Water leaves the roof channel of our inspection robot through a trough that passes a notch in each end panel. Close the gap round the trough against drips and dust, from the panel's inner face.

Take the middle of the notch's sill, at its upper face, as datum. The trough is 153 mm wide outside, with R3 lower corners, and rests at datum height. The notch is 153.6 mm wide and open at the top. Its sill, 147 mm wide, is folded inward at datum height, and the bend takes up 3 mm below it. Small relief cuts at both ends of the sill also need covering. The panel's shoulders fold inward 9.8 mm above the datum.

The panel is fitted to the trough from outside, with this part already on it. The trough stays put, so there is no motion. 200 a year.

The gap is only 0.3 mm a side but its position varies, so something soft should press on the trough. I cut a flat U from 3 mm self-adhesive foam sheet. A laser does this without a cutting die, which suits 200 a year.

The U is open at the top, so the panel can go on round the trough. Its opening is 152 mm wide, 0.5 mm tighter than the trough on each side, and it presses up by 0.5 mm under the trough's corners. The inner corners have R2.5, to hug the R3 bends.

Over the sill's 147 mm the foam is cut back to 3 mm below the datum, clear of the fold. The corners left beside this cut-out cover the relief cuts. The legs are 10.5 mm wide and the lower band 8.5 mm, for bonding. The legs end 1.5 mm below the shoulders, clear of their folds. The foam alone would leave the top 1.5 mm of the 0.3 mm gap open on each side, to drips and dust, so I close it with sealant. Once the panel is on, and before the roof, fill the gap from the leg's end, round the fold and 5 mm up the shoulder's edge, and wipe the sealant flush with the shoulder's upper face: the roof's gasket, which closes the rest, begins only 3.8 mm up the shoulder. To take the panel off, cut this sealant, and renew it afterwards.

The model, in CadQuery:

```python
"""Notch seal. Bonded behind an end panel, round the notch: it hugs the trough's walls and corners, and closes the sill's reliefs. The origin is on the sill, at the panel's inner face; y points up, and z out through the panel."""

import cadquery as cq

SKIN = 1.5
HALF_L = 220
SILL_Z = 399
END_TOP_Z = 414
TOP_Z = 531
TOP_HALF = 113
CHANNEL_HALF = 75
SLOPE = (TOP_Z - END_TOP_Z) / (HALF_L - TOP_HALF)
SILL_HALF = CHANNEL_HALF - SKIN
ROOF_FOAM = 3
ROOF_GAP = 2
TAPE_W = 10
UP_SLOPE = cq.Vector(0, 1, SLOPE).normalized()  # at the front


def slope_z(y):
    return END_TOP_Z + SLOPE * (HALF_L - abs(y))


def ledge_z(y):
    """Height of the panel's shoulders, which lie under the sloping roof and its squeezed gasket."""
    return slope_z(y) - (SKIN + ROOF_GAP) / UP_SLOPE.y


def rounded_plate(width, height, radius, y):
    """A plate of the foam's thickness, centred on y, with rounded corners."""
    return (
        cq.Workplane("XY")
        .center(0, y)
        .rect(width, height)
        .extrude(-ROOF_FOAM)
        .edges("|Z")
        .fillet(radius)
    )


hug, half, bend = 0.5, CHANNEL_HALF + SKIN, 2 * SKIN
top = ledge_z(HALF_L) - SILL_Z
height = top + TAPE_W

# clear of the shoulders' folds; sealant closes the gap above the legs
seal = rounded_plate(2 * (half + TAPE_W), height, 1, top - SKIN - height / 2)
seal = seal.cut(rounded_plate(2 * (half - hug), 2 * top, bend - hug, hug + top))
seal = seal.cut(rounded_plate(2 * SILL_HALF, 2 * bend, 0.5, 0))

result = seal
```
